Tail-first landings of a 640 g racing drone would chip the end of its 2 mm bottom plate. This part protects that end and must spring back.

- Datum: midway between two M3 holes at x = ±12.5, y toward the tail.
- Plate outline, each half: straight side at x = 18 back to y = 1, then (13.5, 4.8), (8, 2.5), (5, -1) and (0, -1.5), with 1.2 mm corners.
- Inside the plate, an M3-tapped standoff 30 mm long stands on each hole. Another screw takes 8 mm of its far end.
- A box lies 1 mm inside the plate's inner face, from y = 5.2 backward.
- The craft rests on feet that stand 6.2 mm beyond the plate's outer face; nothing here may reach that far.
- 3,000 a year, replaceable at the field.

Springing back calls for an elastomer, and I mould this in TPU as a cap over the plate's end.

A 2 mm skirt follows the plate's outline, about 2.6 mm thick at the sides and 1.5 mm or more across the tail. It ends flush with the plate's inner face, which keeps the 1 mm gap to the box. Outside the plate lies a layer 2.6 mm thick. The plate's room is open over its whole inner side, so the mould needs no slide, and the outer walls have 1° of draft.

Two M3 x 10 button screws hold the cap to the standoffs. Each head sits in a 6.1 mm bore on a 1.5 mm seat, which leaves 10 - 1.5 - 2 = 6.5 mm of thread in the standoff.

One compromise remains: the 1.65 mm heads stand 0.55 mm proud of the rim. They are still 3 mm short of the ground plane, but a stone can reach them.

The model, in FreeCAD:

```python
"""Rear bumper."""

import math

import FreeCAD as App
import Part
from FreeCAD import Vector

PLATE_T = 2
M3_HOLE = 3.2
POST_X = 12.5
TAIL_POST_Y = 88.5
CORNER_R = 1.2
TAIL = [(18, 71), (18, 89.5), (13.5, 93.3), (8, 91), (5, 87.5), (0, 87)]
DRAFT = 1
HEAD_BORE = 6.1
REAR_BUMPER = [(10, 81.8), (14, 84), (18, 84), (18.6, 82.3), (20.6, 82.3), (20.6, 88), (19.2, 91), (13.7, 95.2), (7, 92.6), (4.5, 89.4), (0, 88.7)]
BUMPER_H = 2.6
REAR_SEAT = 1.5


def pair(x, y):
    return [(-x, y), (x, y)]


def both_sides(half):
    return half + [(-x, y) for x, y in reversed(half) if x]


def outline(points, z, radius=CORNER_R, inset=0):
    """A polygon with round corners, facing up."""
    points = [Vector(x, y - TAIL_POST_Y, z) for x, y in points]
    arcs = []
    for a, b, c in zip(points[-1:] + points[:-1], points, points[1:] + points[:1]):
        u = (a - b).normalize()
        v = (c - b).normalize()
        half_angle = u.getAngle(v) / 2
        middle = (u + v).normalize()
        centre = b + middle * (radius / math.sin(half_angle))
        reach = radius / math.tan(half_angle)
        # The inset shrinks the outer corners and widens the inner ones
        outer = v.cross(u).z > 0
        scale = (radius - inset if outer else radius + inset) / radius
        arcs.append([
            centre + (p - centre) * scale
            for p in (b + u * reach, centre - middle * radius, b + v * reach)
        ])

    edges = []
    for arc, following in zip(arcs, arcs[1:] + arcs[:1]):
        edges.append(Part.Arc(*arc).toShape())
        edges.append(Part.LineSegment(arc[2], following[0]).toShape())
    return Part.Wire(edges)


corner = 0.8

# The room of the bottom plate inside the bumper
pocket = Part.Face(outline(both_sides(TAIL), -PLATE_T)).extrude(Vector(0, 0, PLATE_T))

inset = (PLATE_T + BUMPER_H) * math.tan(math.radians(DRAFT))
body = Part.makeLoft(
    [
        outline(both_sides(REAR_BUMPER), -PLATE_T, corner),
        outline(both_sides(REAR_BUMPER), BUMPER_H, corner, inset),
    ],
    True,
    True,
)
top_edges = [e for e in body.Edges if e.BoundBox.ZMin > BUMPER_H - 0.01]
body = body.makeFillet(corner - 0.2, top_edges).cut(pocket)

result = body
for x, y in pair(POST_X, 0):
    hole = Part.makeCylinder(M3_HOLE / 2, PLATE_T + BUMPER_H + 1, Vector(x, y, -PLATE_T))
    head = Part.makeCylinder(HEAD_BORE / 2, BUMPER_H - REAR_SEAT + 1, Vector(x, y, REAR_SEAT))
    result = result.cut(hole.fuse(head))

Part.show(result)
```
